We need the outer wall that closes a round robot vacuum at its sides and rear, between chassis and top shell. Datum: body centre on the floor, nose −y, angles from the nose.
- Chassis floor: top face z 13.5, outer radius 164. It has 3.2 mm screw holes at radius 157.5, at ±83° and ±157°, and centring tabs 5 mm high with their outer faces at radius 161.7.
- Top shell: radius 170 at z 60, with a lip of radius 168.5 that hangs 2 mm lower.
- Bumper: its ends stand at y −70.5 and swing back to −64.7 when it yaws.
- Charging jack on the right, at y 0, z 45: M8 thread, 10 mm flange, held by a nut inside. The flange seats at x 166. It is plugged in by hand, often.

The wall takes knocks from furniture. 30,000 a year.

The wall links a 164 mm radius below with 170 mm above, so it is a tapered ring. That taper also lets it leave the mould. PC-ABS, 2.5 mm thick, takes the knocks.

The ring is open at the front. Its ends stop at y −64 at the top and, by their draft, at y −64.5 at the foot, just behind the yawing bumper. An open ring bends easily, so the chassis tabs centre it from inside with 0.15 mm of play. Four bosses, 9 mm high, stand over the chassis holes, each tied to the wall by a short rib, and take 2.9 mm screws from below.

At the top, a rebate of radius 168.7 and 2.2 mm depth takes the shell's lip and leaves an outer edge 1.0 to 1.3 mm thick.

The jack needs a flat seat on a curved, sloping wall. A 13 mm recess gives its flange a face at x 166, and a pad inside leaves 1.9 mm of plastic for the nut to clamp. A slide in the mould forms the recess and its 8.2 mm hole.

The model, in FreeCAD:

```python
"""Side wall."""

import math
import FreeCAD as App
import Part
from FreeCAD import Vector

WALL = 2.5
DRAFT = 0.6
BIG = 2.9  # thread-forming screws
BOSS = {BIG: 6.2}
BODY_R, FOOT_R = 170, 164
FLOOR = 11
WAIST = 60
BASE = FLOOR + WALL  # top of the chassis floor
LAP_R, LAP_H = 168.5, 2  # lap joint of shell and side wall
WALL_BOSS_R, WALL_BOSS_ANGLES = 157.5, (-157, -83, 83, 157)
OPENING_Y = -64
JACK_X = 166
JACK_Z = 45
JACK_WALL = 2
X, Y, Z = Vector(1, 0, 0), Vector(0, 1, 0), Vector(0, 0, 1)


def tan(angle):
    return math.tan(math.radians(angle))


def polar(radius, angle):
    """A place in plan, by its angle from the nose."""
    return radius * math.sin(math.radians(angle)), -radius * math.cos(math.radians(angle))


def flank(z):
    """The body's radius below the waist."""
    return FOOT_R + (BODY_R - FOOT_R) * (z - FLOOR) / (WAIST - FLOOR)


WALL_SCREWS = [polar(WALL_BOSS_R, angle) for angle in WALL_BOSS_ANGLES]


def prism(points, way):
    """Extrudes a closed outline."""
    return Part.Face(Part.makePolygon(points + points[:1])).extrude(way)


def side_wall_gap():
    """The front, where the side wall gives way to the bumper."""
    x, y = -BODY_R - 40, -BODY_R - 40
    lean = (WAIST - BASE) * tan(DRAFT)
    return prism([Vector(x, y, BASE), Vector(x, OPENING_Y - lean, BASE), Vector(x, OPENING_Y, WAIST), Vector(x, y, WAIST)], X * (-2 * x))


def boss(x, y, diameter, height):
    """A round boss that narrows to the diameter at its top."""
    return Part.makeCone(diameter / 2 + height * tan(DRAFT), diameter / 2, height, Vector(x, y, BASE))


def web(angle, radius, height):
    """A strip with a round end, from a boss into the wall."""
    top = radius - height * tan(DRAFT)
    start, end = -WALL_BOSS_R, -(FOOT_R - 1.8)
    strip = prism([Vector(-radius, start, BASE), Vector(radius, start, BASE), Vector(top, start, BASE + height), Vector(-top, start, BASE + height)], Y * (end - start))
    tip = Part.makeCone(radius, top, height, Vector(0, end, BASE), Z, 180).rotated(Vector(0, end, 0), Z, 180)
    return strip.fuse(tip).removeSplitter().rotated(Vector(0, 0, 0), Z, angle)


def pilot(x, y, screw, height, lead=0.3):
    """Cored pilot hole for a thread-forming screw, with a lead-in chamfer."""
    r = 0.8 * screw / 2
    mouth = Part.makeCone(r + lead, r, lead, Vector(x, y, BASE))
    core = Part.makeCone(r, r - height * tan(DRAFT), height - lead, Vector(x, y, BASE + lead))
    return mouth.fuse(core)


def jack_seat():
    """The recess and hole for the 5.5 x 2.1 charging jack and its M8 thread."""
    depth = BODY_R + 30 - JACK_X
    recess = Part.makeCone(13 / 2, 13 / 2 + depth * tan(2), depth, Vector(JACK_X, 0, JACK_Z), X)
    hole = Part.makeCylinder(8.2 / 2, 2.5, Vector(JACK_X - 2.5, 0, JACK_Z), X)
    return recess.fuse(hole)


wall = Part.makeCone(flank(BASE), BODY_R, WAIST - BASE, Vector(0, 0, BASE))
wall = wall.cut(Part.makeCone(flank(BASE) - WALL, BODY_R - WALL, WAIST - BASE, Vector(0, 0, BASE)))
wall = wall.cut(Part.makeCylinder(LAP_R + 0.2, LAP_H + 0.2, Vector(0, 0, WAIST - LAP_H - 0.2)))
# The seams of the round faces go to the front, where the gap removes them
wall = wall.rotated(Vector(0, 0, 0), Z, -90)
wall = wall.cut(side_wall_gap()).removeSplitter()

# Bosses for the screws from the chassis, and the pad for the charging jack
bosses = [boss(x, y, BOSS[BIG], 9) for x, y in WALL_SCREWS]
webs = [web(angle, 1.8, 8.5) for angle in WALL_BOSS_ANGLES]
wall = wall.multiFuse(bosses + webs).removeSplitter()
for x, y in WALL_SCREWS:
    wall = wall.cut(pilot(x, y, BIG, 9))
pad = prism([
    Vector(JACK_X - JACK_WALL - 0.1, -9, JACK_Z - 18),
    Vector(JACK_X - 1, -9, JACK_Z - 18),
    Vector(JACK_X + 2, -9, JACK_Z + 9),
    Vector(JACK_X - JACK_WALL + 0.17, -9, JACK_Z + 9),
], Y * 18)
wall = wall.fuse(pad).removeSplitter()
wall = wall.cut(jack_seat()).removeSplitter()

result = wall
Part.show(result)
```
